A sensing head on the back of a robot hand counts wafers with a light beam. Please design the cover for its crossbar, under which the sensors' leads run. 200 a year, in a clean-air tool, so no dirt traps and no loose leads.

Datum: the middle of the crossbar's inner edge, on its upper face; x points away from the hand.
- The crossbar is 176 mm wide, with 30 mm corners toward the hand. From x = 35 outward its two tips have their own covers, which butt against yours.
- It has M3 threads at x = 4.5, y = ±38.5 and at x = 31, y = ±72.
- Two leads, 1.8 mm thick, arrive from the hand on the centreline, about 4.5 mm above the crossbar. They part at x = 20 and run out toward y = ±80; on the way, between y = ±40 and ±65, they drop into grooves in the crossbar.
- The stalk that carries the crossbar ends at x = 0, against your cover. It is 64 mm wide and stands 12 mm above the crossbar; the leads come through a duct in its underside, 8 mm wide and 8 mm high.
- Another hand passes 27 mm above the crossbar.

The cover carries no load beyond handling.

With no load to carry, the shape follows the leads and the crossbar's outline. I mill the cap from 6061: it is a small block with one pocket, and 200 a year wouldn't repay a mould.

It is 176 x 35 mm with the same 30 mm corners as the crossbar, so no ledge is left to gather dust. At 15 mm high it stays 12 mm below the passing hand. Inside, a slot 16 mm wide and 13 mm deep runs across at x = 20, out to y = ±82. There the leads can part, bend gently and drop into their grooves. A way 8 mm wide and 8 mm high brings them in from the hand's side. This leaves a 2 mm roof, and at least 3 mm of wall at the rounded ends.

The four M3 screws pass through solid metal before and behind the slot. Their heads are countersunk, so the top stays smooth to wipe.

The model, in build123d:

```python
"""Mapper cap."""

from build123d import *

CLEAR = {2: 2.4, 2.5: 2.9, 3: 3.4, 4: 4.5, 5: 5.5, 6: 6.6}
SINK = 2.24  # ISO 10642 head, in diameters
MAPPER_L = 35
MAPPER_W = 176
MAPPER_CORNER = 30
MAPPER_CAP = 15
MAPPER_TIP_W = 16
MAPPER_SPOTS = [(x, s * y) for s in (-1, 1) for x, y in ((4.5, 38.5), (31, 72))]
STALK_DUCT = 8
SENSOR_Y, MAPPER_DUCT_X = (MAPPER_W - MAPPER_TIP_W) / 2, 20
UP = (0, 0, 1)
HANGING = (Align.CENTER, Align.CENTER, Align.MAX)
CUT = Mode.SUBTRACT


def on(z, spots, out=UP):
    """Mouths of holes in a level face; each mouth's z axis points out of the metal."""
    return facing(out, [(x, y, z) for x, y in spots])


def facing(out, points):
    return [Plane(origin=p, z_dir=out).location for p in points]


def drill(mouths, d, depth):
    with Locations(*mouths):
        with Locations((0, 0, 0.3)):
            Cylinder(d / 2, depth + 0.3, align=HANGING, mode=CUT)


def countersink(mouths, m, depth):
    drill(mouths, CLEAR[m], depth)
    with Locations(*mouths):
        Cone(m / 2, SINK * m / 2, (SINK - 1) * m / 2, align=HANGING, mode=CUT)


def layer(sketch, z0, z1, mode=Mode.ADD):
    extrude(Pos(0, 0, z0) * sketch, z1 - z0, dir=UP, mode=mode)


def rounded(x0, x1, y0, y1, r=0):
    with BuildSketch() as s:
        with Locations(((x0 + x1) / 2, (y0 + y1) / 2)):
            RectangleRounded(x1 - x0, y1 - y0, r) if r else Rectangle(x1 - x0, y1 - y0)
    return s.sketch


def outline(corners):
    """A polygon whose corners (x, y) are sharp and (x, y, radius) are rounded."""
    area = sum(a[0] * b[1] - a[1] * b[0] for a, b in zip(corners, corners[1:] + corners[:1]))
    with BuildSketch() as s:
        Polygon(*[c[:2] for c in (corners if area > 0 else corners[::-1])], align=None)
        for x, y, r in [c for c in corners if len(c) == 3]:
            fillet(s.vertices().sort_by_distance((x, y, 0))[0], r)
    return s.sketch


def both_sides(half):
    """An outline that is symmetric about the x axis, from its +y half."""
    return half + [(c[0], -c[1], *c[2:]) for c in half[::-1]]


def slots(path, width):
    with BuildSketch() as s:
        for a, b in zip(path, path[1:]):
            SlotCenterPoint(((a[0] + b[0]) / 2, (a[1] + b[1]) / 2), b, width)
    return s.sketch


with BuildPart() as p:
    layer(outline(both_sides([(0, MAPPER_W / 2, MAPPER_CORNER), (MAPPER_L, MAPPER_W / 2, 2)])), 0, MAPPER_CAP)
    layer(slots([(MAPPER_DUCT_X, 6 - SENSOR_Y), (MAPPER_DUCT_X, SENSOR_Y - 6)], 16), 0, MAPPER_CAP - 2, CUT)  # room for the sensors' leads
    layer(rounded(-1, MAPPER_DUCT_X, -STALK_DUCT / 2, STALK_DUCT / 2), 0, STALK_DUCT, CUT)
    countersink(on(MAPPER_CAP, MAPPER_SPOTS), 3, MAPPER_CAP)

result = p.part
```
